A rubber cable connector is pulled off its bushing by a hook. This part carries the pull into the connector's back wall, which is conductive rubber, 7 mm thick and 58 mm across. Distances run outward from the wall's inner face, along the connector's axis.

Requirements:
- Take a 10 mm round hook, passed crosswise, which bears 21 mm out.
- Take the 5 mm ball end of a hold-down screw on the axis, 24.8 mm out.
- Bear 2224 N outward and 14 N m about the axis without yielding or tearing the rubber.
- Inside the wall, leave rubber on both faces. Outside it, stay within 30 mm out and 40 mm high.
- Bond to the rubber, which is moulded round it, and resist water.
- 20,000 a year.

Rubber bears little stress, so the load must be spread. A flange 44 mm across and 3 mm thick lies in the middle of the wall, and a ring stands square on it. Six 6 mm holes, three on each side of the ring, let the rubber key through. The pull is then 2224 / (1520 - 170) = 1.6 MPa on average. The flange's rim is rounded to 1.4 mm, because the rubber's stress peaks there.

The ring is 10 mm thick with a D-shaped hole of 12.5 × 18 mm. Its end bar is 5 mm deep, and the screw's dimple takes 1.2 mm of that. Bending of 2224 × 18 / 8 = 5.0 N m on the remaining 28 mm³ or so gives about 180 MPa, under the 205 MPa yield of stainless 304.

Flange and ring lie at right angles, so milling from solid would waste most of the block. Investment casting gives the shape directly. The steel is blasted and primed for the bond.

The part in CadQuery (millimetres):

```python
"""Eye plate. A ring on a pierced flange, which spreads pull and twist over the connector's back wall.

x runs outward along the connector's axis; the wall's inner face is at x = 29.
The EYE and HOLE sizes are those of the rubber round the ring, and DIMPLE_DEPTH counts from that rubber's end, 1 mm beyond the steel.
"""

import cadquery as cq

EYE_END = 56
EYE_H = 37
EYE_T = 14
EYE_CLIP = 7.5
HOLE_X, HOLE_END, HOLE_H, HOLE_R = 36.5, 51, 20, 9.5
PLATE_T, PLATE_COVER, LEDGE = 10, 1, 1  # the ledge of bare steel takes the hook, and the mould grips it
ANCHOR_X, ANCHOR_T, ANCHOR_D = 31, 3, 44  # flange in the back wall
ANCHOR_HOLE, ANCHOR_CIRCLE, ANCHOR_STEP = 6, 31, 40  # rubber keys through it
DIMPLE_D, DIMPLE_R, DIMPLE_DEPTH = 6, 2.5, 2.2  # seat for the screw of the hold-down bail


def eye_outline(start, inset):
    end, top = EYE_END - inset, EYE_H / 2 - inset
    return cq.Workplane("XZ").polyline([
        (start, -top), (end - EYE_CLIP, -top), (end, EYE_CLIP - top),
        (end, top - EYE_CLIP), (end - EYE_CLIP, top), (start, top),
    ]).close()


def hook_hole(inset=0):
    """D-shaped, for the hook of an operating stick."""
    start, end, top = HOLE_X + inset, HOLE_END - inset, HOLE_H / 2 - inset
    return (
        cq.Workplane("XZ")
        .moveTo((start + end) / 2, 0)
        .rect(end - start, 2 * top)
        .extrude(EYE_T, both=True)
        .edges("|Y and <X").fillet(3 - inset)
        .edges("|Y and >X").fillet(HOLE_R - inset)
    )


def dimple():
    bottom = EYE_END - DIMPLE_DEPTH
    return (
        cq.Workplane("XZ")
        .moveTo(bottom, 0)
        .lineTo(bottom, DIMPLE_D / 2 - DIMPLE_R)
        .tangentArcPoint((DIMPLE_R, DIMPLE_R))
        .lineTo(EYE_END + 1, DIMPLE_D / 2)
        .lineTo(EYE_END + 1, 0)
        .close()
        .revolve(360, (0, 0), (1, 0))
    )


ANCHOR = cq.Workplane("YZ", origin=(ANCHOR_X, 0, 0))

flange = ANCHOR.circle(ANCHOR_D / 2).extrude(ANCHOR_T).edges("%CIRCLE").fillet(1.4)
plate = (
    eye_outline(ANCHOR_X + 1, PLATE_COVER)
    .extrude(PLATE_T / 2, both=True)
    .edges("|Y and (not <X)").fillet(1.5)
)

# the foot of the plate, where it meets the flange
part = (
    flange.union(plate)
    .edges("%LINE")
    .filter(lambda e: abs(e.Center().x - (ANCHOR_X + ANCHOR_T)) < 1e-3)
    .fillet(1.5)
)

for side in (0, 180):
    part = part.cut(
        ANCHOR.polarArray(ANCHOR_CIRCLE / 2, side - ANCHOR_STEP, 2 * ANCHOR_STEP, 3)
        .circle(ANCHOR_HOLE / 2)
        .extrude(ANCHOR_T)
    )

result = part.cut(hook_hole(LEDGE)).cut(dimple())
```
